We need the housing of a vacuum gripper for cartons: it holds the pump and feeds sixteen suction cups. z = 0 is the underside of the lid above, z down, x and y from its centre.

- Lid: 264 × 184 mm, M5 screws at (±119, ±79) and (0, ±81).
- Pump: 64 × 96 mm, 36 mm high, at (52, 0), inlet down with an O-ring Ø13 outside, four M4 on 44 × 110. It blows 48 l/min into the housing.
- Cup plate below: 236 × 162 mm, M4 screws at (±111.5, ±42) and (±60, ±74.5). Its cup nozzles open upward at x = ±30 and ±90, y = ±21 and ±63, and share −0.8 bar.

Keep it within 60 mm of height, and light, as its mass comes off a 20 kg payload. Cartons weigh up to 14 kg. 1,000 a year.

One casting can be housing and vacuum manifold at once, which saves sixteen hoses. A recess in the underside, 206 × 134 mm and 3 mm deep, reaches every nozzle. The pump's inlet opens into it through a straight 8 mm hole. A step round the recess, 4.5 mm wide and 1 mm deep, takes a gasket.

The pump sets the depth: 36 mm high on a 5 mm pad over a 9 mm floor, with 4 mm free under the lid, makes 54 mm. Its screw holes end 2.6 mm short of the recess, so they cannot leak.

I choose A356, sand cast over one core, with 4.5 mm walls to save weight. The sides taper from 258 × 178 to 236 × 162 mm, which joins lid to cup plate and gives ample draft. Six posts carry the lid's threads. Four 8 mm holes let the exhaust out at about 4 m/s.

The part in CadQuery (millimetres):

```python
"""Gripper body."""

from math import copysign
import cadquery as cq

PITCH = {2.5: 0.45, 3: 0.5, 4: 0.7, 5: 0.8, 6: 1, 8: 1.25, 10: 1.5, 12: 1.75, 16: 2}
TAP_DRILL = {2.5: 2.05, 3: 2.5, 4: 3.3, 5: 4.2, 6: 5, 8: 6.8, 10: 8.5, 12: 10.2, 16: 14}
STOCK = 2.5  # cast on faces that are machined
REBATE = 1
REBATE_W = 4.5
TUB_TOP, TUB_FOOT, TUB_H, TUB_R, TUB_WALL, TUB_FLOOR, PLENUM, PLENUM_H = (258, 178), (236, 162), 54, 14, 4.5, 9, (206, 134), 3
CUP_PITCH = (60, 42)
PUMP, PUMP_AT, PUMP_SCREWS, VENT_D = (64, 96, 36), (52, 0), (44, 110), 8
PUMP_PAD_H = 5
PUMP_RING_D = 13
PUMP_RING_SINK = 1.5


def corners(w, h, at=(0, 0)):
    return [(at[0] + u * w / 2, at[1] + v * h / 2) for u, v in ((1, 1), (-1, 1), (-1, -1), (1, -1))]


def pad(size, r):
    return cq.Sketch().rect(*size).vertices().fillet(r)


def drill(body, points, d, z, depth, plane="XY"):
    """Holes from the level z along the plane's normal (+z, which is down, unless told); a negative depth goes against it."""
    holes = cq.Workplane(plane).workplane(offset=z).pushPoints(points).circle(d / 2).extrude(depth)
    return body.cut(holes)


def tap(body, points, m, z, depth):
    """Blind threads, drilled two pitches deeper."""
    body = drill(body, points, m, z, depth)
    return drill(body, points, TAP_DRILL[m], z + depth, copysign(2 * PITCH[m], depth))


def rebate_round(size, r):
    """The outline of a gasket and its rebate round an opening."""
    return pad([v + 2 * REBATE_W for v in size], r + REBATE_W)


PUMP_Z, PUMP_PAD = TUB_H - TUB_FLOOR - PUMP_PAD_H, (PUMP[0] + 4, PUMP_SCREWS[1] + 16)
LID_SCREWS = corners(TUB_TOP[0] - 20, TUB_TOP[1] - 20) + [(0, side * (TUB_TOP[1] / 2 - 8)) for side in (-1, 1)]
CUP_PLATE_SCREWS = corners(TUB_FOOT[0] - 13, 2 * CUP_PITCH[1]) + corners(2 * CUP_PITCH[0], TUB_FOOT[1] - 13)
VENTS = [(cq.Plane(origin=(-TUB_TOP[0] / 2, 0, 24), xDir=(0, 1, 0), normal=(-1, 0, 0)), [(-60, 0), (0, 0), (60, 0)]),
         (cq.Plane(origin=(0, TUB_TOP[1] / 2, 32), xDir=(1, 0, 0), normal=(0, 1, 0)), [(60, 0)])]


def tub_section(z, wall=0):
    size = [top + (foot - top) * z / TUB_H - 2 * wall for top, foot in zip(TUB_TOP, TUB_FOOT)]
    return pad(size, TUB_R - wall).moved(cq.Location((0, 0, z)))


def tub_room():
    pump_pad = (
        cq.Workplane("XY", origin=(*PUMP_AT, TUB_H - TUB_FLOOR))
        .placeSketch(pad(PUMP_PAD, 6))
        .extrude(-PUMP_PAD_H, taper=3)
    )
    post = cq.Solid.makeCone(6.5, 8, TUB_H)
    posts = (
        cq.Workplane("XY", origin=(0, 0, -STOCK))
        .pushPoints(LID_SCREWS)
        .eachpoint(lambda loc: post.moved(loc), True)
    )
    return (
        cq.Workplane("XY")
        .placeSketch(tub_section(0, TUB_WALL), tub_section(TUB_H - TUB_FLOOR, TUB_WALL))
        .loft()
        .edges(">Z")
        .fillet(4)
        .cut(pump_pad)
        .cut(posts)
    )


def gripper_casting():
    """The tub that holds the pump; the recess in its underside is the vacuum room."""
    plenum = (
        cq.Workplane("XY", origin=(0, 0, TUB_H - PLENUM_H))
        .placeSketch(pad(PLENUM, 8))
        .extrude(PLENUM_H + STOCK, taper=-10)
    )
    return (
        cq.Workplane("XY")
        .placeSketch(tub_section(0), tub_section(TUB_H))
        .loft()
        .cut(tub_room())
        .cut(plenum)
    )


part = gripper_casting()
part = tap(part, LID_SCREWS, 5, 0, 10)
part = part.cut(
    cq.Workplane("XY", origin=(0, 0, TUB_H)).placeSketch(rebate_round(PLENUM, 8)).extrude(-REBATE)
)
part = tap(part, CUP_PLATE_SCREWS, 4, TUB_H, -6.5)
part = tap(part, corners(*PUMP_SCREWS, PUMP_AT), 4, PUMP_Z, 7)
part = drill(part, [PUMP_AT], VENT_D, PUMP_Z, TUB_H - PUMP_Z)
part = drill(part, [PUMP_AT], PUMP_RING_D, PUMP_Z, PUMP_RING_SINK)
for plane, holes in VENTS:
    part = drill(part, holes, VENT_D, 0, -12, plane)

result = part
```
